This is the structural base of a humanoid's left foot; 300 are needed a year. From the ankle's pitch axis, 50 mm above the floor and in the foot's mid-plane, the neighbours are: an ankle cross 24 mm wide with a 10 mm radius eye that turns on a 10 x 40 mm pin; a push rod whose ball is centred 35.5 mm behind and 6.3 mm above, with an M5 thread in a seat 9 mm to the inner side; a 5 mm rubber sole underneath; and a cover on top, 240 mm long and 86 mm wide, reaching 168 mm forward, with posts for 2.9 mm screws 62 and 110 mm forward, 35 mm below the axis. The foot pitches with up to 67 N m, the rod pulling at most 1.9 kN, and one foot may carry the whole robot with its load, 84 kg, on indoor floors.

The foot must pass 67 N m from the ground into a pin and a rod without much mass at the end of the leg. It is milled from solid 7075-T6, with lugs and plate in one piece.

The plate is 10 mm thick and follows the cover's outline. Two pockets in the forefoot leave a 4 mm floor. The full-depth strips beside them, some 40 mm wide together, would bend at 67,000 / (40 x 10² / 6) = 100 MPa by themselves.

Two lugs, each 7.7 mm thick, stand 0.3 mm clear of the cross, and the pin is pressed into both. At the heel the rod pulls 67 / 0.036 = 1.9 kN, 13 mm to the side of the lug's middle. That lug is 8 mm thick and some 14 mm long just below the bolt, where it bends at about 160 MPa. Inside corners at the lugs' front and back ends have a 5.2 mm radius. Those along their sides are drawn sharp; the heel's lug bends across them, so there they need a radius of at least 1 mm before the part is made. The cover's screws come from below, their heads sunk 6 mm so that the sole lies flat.

The part in FreeCAD (millimetres):

```python
"""Left foot plate. Two lugs for the ankle's cross, and the heel's lug for the pitch rod."""

import math
import FreeCAD as App
import Part
from FreeCAD import Vector

CLEARANCE = {2: 2.4, 2.5: 2.9, 3: 3.4, 4: 4.5, 5: 5.5, 6: 6.6}  # ISO 273, medium
INNER = -1
OUTER = 1
X, Y, Z = Vector(1, 0, 0), Vector(0, 1, 0), Vector(0, 0, 1)
SOLE_DROP = 50
FOOT_ROWS = [(-168, -40, 40, 0, 17, 3), (-100, -43, 43, 0, 25, 3), (-45, -41, 41, 0, 35, 3), (10, -38, 38, 0, 28, 3), (72, -35, 35, 0, 20, 3)]  # y, x, height over the plate
SOLE, FOOT_PLATE = 5, 10
CORNER = {6: 3.2, 8: 4.2, 10: 5.2, 12: 6.5, 16: 8.5}  # inside radius left for each size of cutter
PIVOT_SEAT = 9.97
BALL_STAND = 9
BALL_BOLT = 5
HEEL_LUG = 8
FORK_PLAY = 0.3
ANKLE_CROSS = (12, 7.5)
ANKLE_EYE = 10
FOOT_LUG = 7.7
HEEL_LEVER = 36
HEEL_RISE = 10
FOOT_POSTS = [(0, -110), (0, -62)]


def polar(radius, degrees):
    return radius * math.cos(math.radians(degrees)), radius * math.sin(math.radians(degrees))


def outline(corners):
    """Face within the (u, v) corners; a third number rounds that corner."""
    edges, joints = [], []
    for before, corner, after in zip(corners[-1:] + corners, corners, corners[1:] + corners):
        here = Vector(corner[0], corner[1], 0)
        back, on = ((Vector(p[0], p[1], 0) - here).normalize() for p in (before, after))
        half, radius = back.getAngle(on) / 2, corner[2] if len(corner) > 2 else 0
        start, end = (here + leg * (radius / math.tan(half)) for leg in (back, on))
        middle = here + (back + on).normalize() * (radius / math.sin(half) - radius)
        joints.append((start, middle, end, radius))
    for (start, middle, end, radius), following in zip(joints, joints[1:] + joints):
        if radius:
            edges.append(Part.Arc(start, middle, end).toShape())
        edges.append(Part.LineSegment(end, following[0]).toShape())
    return Part.Face(Part.Wire(edges))


def symmetric(corners):
    """The corners of one half, and their mirror images."""
    return corners + [(-u, *rest) for u, *rest in corners[::-1]]


def oblong(us, vs, radius=0):
    return outline([(us[0], vs[0], radius), (us[1], vs[0], radius), (us[1], vs[1], radius), (us[0], vs[1], radius)])


def prism(axis, span, face):
    """The face, drawn in the other two coordinates, extruded along the axis over the span."""
    along, turn = {"x": (X, App.Rotation(Vector(1, 1, 1), 120)), "z": (Z, App.Rotation())}[axis]
    face.Placement = App.Placement(along * min(span), turn)
    return face.extrude(along * abs(span[1] - span[0]))


def rounded_end(row, depth):
    """Rows that close an end over that depth as a dome."""
    along, start, end, low, high, *rest = row
    middle, out = (start + end) / 2, []
    for f in (0.12, 0.2, 0.3, 0.4, 0.5, 0.6, 0.7, 0.8, 0.87, 0.93, 0.97, 0.99, 1):
        out.append((along + depth * (1 - math.sqrt(1 - f * f)), middle + (start - middle) * f, middle + (end - middle) * f, low * f, high * f, *rest))
    return out


def even_rows(rows, pace):
    """Rows at even steps, on curves that pass through the given ones and never overshoot them."""
    steps = [math.hypot(b[0] - a[0], max(abs(v - u) for u, v in zip(a[1:5], b[1:5]))) for a, b in zip(rows, rows[1:])]
    rates = [[(v - u) / h for u, v in zip(a, b)] for a, b, h in zip(rows, rows[1:], steps)]
    slopes = [rates[0], *([2 * p * q / (p + q) if p * q > 0 else 0 for p, q in zip(a, b)] for a, b in zip(rates, rates[1:])), rates[-1]]
    out, count = [], max(round(sum(steps) / pace), 8)
    for i in range(count):
        s, k = i * sum(steps) / (count - 1), 0
        while k < len(steps) - 1 and s > steps[k]:
            s, k = s - steps[k], k + 1
        t, h = s / steps[k], steps[k]
        out.append([(1 + 2 * t) * (1 - t) ** 2 * a + t * (1 - t) ** 2 * h * p + t * t * (3 - 2 * t) * b + t * t * (t - 1) * h * q
                    for a, b, p, q in zip(rows[k], rows[k + 1], slopes[k], slopes[k + 1])])
    return out


FOOT_TOP = SOLE + FOOT_PLATE - SOLE_DROP
HEEL_BALL = Vector(0, *polar(HEEL_LEVER, HEEL_RISE))


def sole_outline():
    rows = even_rows(rounded_end(FOOT_ROWS[0], 30) + FOOT_ROWS[1:-1] + rounded_end(FOOT_ROWS[-1], -28)[::-1], 16)
    rim = [(r[2], r[0]) for r in rows] + [(r[1], r[0]) for r in rows[::-1]]
    curve = Part.BSplineCurve()
    curve.interpolate(Points=[Vector(x, y, 0) for x, y in rim], PeriodicFlag=True)
    return Part.Face(Part.Wire([curve.toShape()]))


inside, heel = ANKLE_CROSS[0] + FORK_PLAY, HEEL_BALL
plate = prism("z", (FOOT_TOP - FOOT_PLATE, FOOT_TOP), sole_outline())
lugs, cuts = [], []

# The lugs' feet are sunk in the plate, and their sides lean in towards the top
lean = 6 / (ANKLE_EYE - FOOT_TOP + 1)
lug = symmetric([(40, FOOT_TOP - 2), (40, FOOT_TOP), (15 - lean, FOOT_TOP, CORNER[10]), (9, ANKLE_EYE, 9.5)])
for half in (INNER, OUTER):
    lugs.append(prism("x", (half * inside, half * (inside + FOOT_LUG)), outline(lug)))
    cuts.append(prism("z", (FOOT_TOP - 6, FOOT_TOP), oblong(sorted((half * 8, half * 30)), (-140, -44), 9)))

lean = 4.5 / (heel.z + 7 - FOOT_TOP + 1)
spur = outline([
    (10, FOOT_TOP - 2),
    (60, FOOT_TOP - 2),
    (60, FOOT_TOP),
    (heel.y + 11 - lean, FOOT_TOP, CORNER[10]),
    (heel.y + 6.5, heel.z + 7, 6.5),
    (heel.y - 7, heel.z + 7, 6.5),
    (heel.y - 7, FOOT_TOP, CORNER[10]),
    (10, FOOT_TOP),
])
lugs.append(prism("x", (-BALL_STAND, -BALL_STAND - HEEL_LUG), spur))

cuts.append(Part.makeCylinder(PIVOT_SEAT / 2, 2 * (inside + FOOT_LUG), Vector(-inside - FOOT_LUG, 0, 0), X))
cuts.append(Part.makeCylinder(CLEARANCE[BALL_BOLT] / 2, HEEL_LUG, heel - X * (BALL_STAND + HEEL_LUG), X))
for x, y in FOOT_POSTS:
    at = Vector(x, y, FOOT_TOP - FOOT_PLATE)
    cuts.append(Part.makeCylinder(6.5 / 2, 6, at, Z))
    cuts.append(Part.makeCylinder(CLEARANCE[3] / 2, FOOT_PLATE, at, Z))

foot = plate.multiFuse(lugs).removeSplitter()
result = foot.cut(cuts).removeSplitter()
Part.show(result)
```
